Two of the four rotors on a palm-sized toy quadcopter turn clockwise seen from above, and this propeller drives air down from them: 13.7 gf at 37,500 rpm. It goes on a 1 mm motor shaft that hangs down 4.3 mm from the can's face; a bearing nose stands 0.5 mm out of that face. It must hold without glue and come off by hand. In flight the body's skin comes within 19 mm of the shaft's axis. Folded, the blades lie along the arm: a catch frame limits them to 18.5 mm from the axis, guides 8.2 mm apart flank the blade's end, and a central stem leaves 6.4 mm from the can's face. Blades may strike furniture. The yearly need is 120,000.

Blades that strike furniture should bend before they break, so the material is PA6, injection moulded in a two-plate mould that opens along the shaft.

The diameter is 35 mm, which leaves 1.0 mm to the catch frame when folded and about 1.5 mm to the skin in flight. The two blades are at most 6.6 mm wide and pass between the guides. They are 0.62 mm thick, slightly cambered, and twisted to a pitch of 24 mm: about 12° at the tip, held at 32° near the hub.

The hub is 3.4 mm across and 4.6 mm long. Its bore is 3.6 mm deep, so the shaft bottoms with the hub 0.7 mm off the can and clear of the bearing nose. The hub then ends 5.3 mm from the can's face, inside the 6.4 mm allowed. Three flats in the bore, 0.455 mm from the axis, are crushed by the shaft and grip it without glue.

The model, in FreeCAD:

```python
"""Propeller CW, the way up it flies: the hub's face toward the motor lies on z = 0, 0.7 mm below the can's face, and air is driven toward -z."""

import math
import FreeCAD as App
import Part
from FreeCAD import Vector

SHAFT_OUT = 4.3
HUB_D, HUB_L, HUB_GAP = 3.4, 4.6, 0.7
HUB_BORE, HUB_GRIP = 1.1, 0.91  # three flats in the bore are crushed by the 1 mm shaft
PROP_D, PROP_PITCH, BLADE_T, BLADE_Z, BLADE_MAX_ANGLE, CAMBER = 35, 24, 0.62, -1.3, 32, 0.025
BLADE_LEAD = [(1, 1.2), (4, 1.7), (8, 2.7), (12.5, 3.2), (16, 2.5)]  # outline (radius, offset)
BLADE_TRAIL = [(16.2, -2.6), (12.5, -3.4), (8, -2.9), (4, -1.8), (1, -1.2)]
BLADE_STATIONS = (0.6, 3, 6, 9, 12, 15, 18.5)


def blade_angle(r):
    return min(math.atan(PROP_PITCH / (2 * math.pi * r)), math.radians(BLADE_MAX_ANGLE))


def blade_sheet(hand):
    """The twisted, cambered sheet from which a blade is cut."""
    sections = []
    for r in BLADE_STATIONS:
        angle = blade_angle(r)
        half = BLADE_T / 2 / math.cos(angle)
        line = lambda lift: [Vector(r, y, BLADE_Z + lift + hand * y * math.tan(angle) - CAMBER * y * y) for y in (-4, 0, 4)]
        top, bottom = line(half), line(-half)
        edges = [
            Part.Arc(*top),
            Part.LineSegment(top[2], bottom[2]),
            Part.Arc(*bottom[::-1]),
            Part.LineSegment(bottom[0], top[0]),
        ]
        sections.append(Part.Wire([e.toShape() for e in edges]))
    return Part.makeLoft(sections, True, False, False, 8)


hand = -1

outline = [Vector(r, hand * y, -8) for r, y in (*BLADE_LEAD, (PROP_D / 2, -0.1), *BLADE_TRAIL)]
spline = Part.BSplineCurve()
spline.interpolate(outline)
root = Part.LineSegment(outline[-1], outline[0])
blade = Part.Face(Part.Wire([spline.toShape(), root.toShape()])).extrude(Vector(0, 0, 12))
blade = blade.common(blade_sheet(hand))

r, bore, deep = HUB_D / 2, HUB_BORE / 2, SHAFT_OUT - HUB_GAP
fillet = 1
profile = [  # radius and height
    Vector(r - fillet, 0, -HUB_L),
    Vector(0, 0, -HUB_L),
    Vector(0, 0, -bore - 0.25),
    Vector(bore + 0.25, 0, 0),
    Vector(r, 0, 0),
    Vector(r, 0, -HUB_L + fillet),
]
d = fillet * math.sqrt(0.5)
corner = Part.Arc(profile[-1], Vector(r - fillet + d, 0, -HUB_L + fillet - d), profile[0])
hub = Part.Face(Part.Wire(Part.makePolygon(profile).Edges + [corner.toShape()]))
hub = hub.revolve(Vector(0, 0, 0), Vector(0, 0, 1), 360)
prop = hub.fuse([blade, blade.rotated(Vector(0, 0, 0), Vector(0, 0, 1), 180)]).removeSplitter()

# the triangle's corners lie at twice the distance of its flats
corners = [
    Vector(HUB_GRIP * math.cos(math.radians(a)), HUB_GRIP * math.sin(math.radians(a)), -deep)
    for a in (0, 120, 240)
]
grip = Part.Face(Part.makePolygon(corners + corners[:1])).extrude(Vector(0, 0, deep))
hole = Part.makeCylinder(bore, deep, Vector(0, 0, -deep)).common(grip)

result = prop.cut(hole).removeSplitter()
Part.show(result)
```
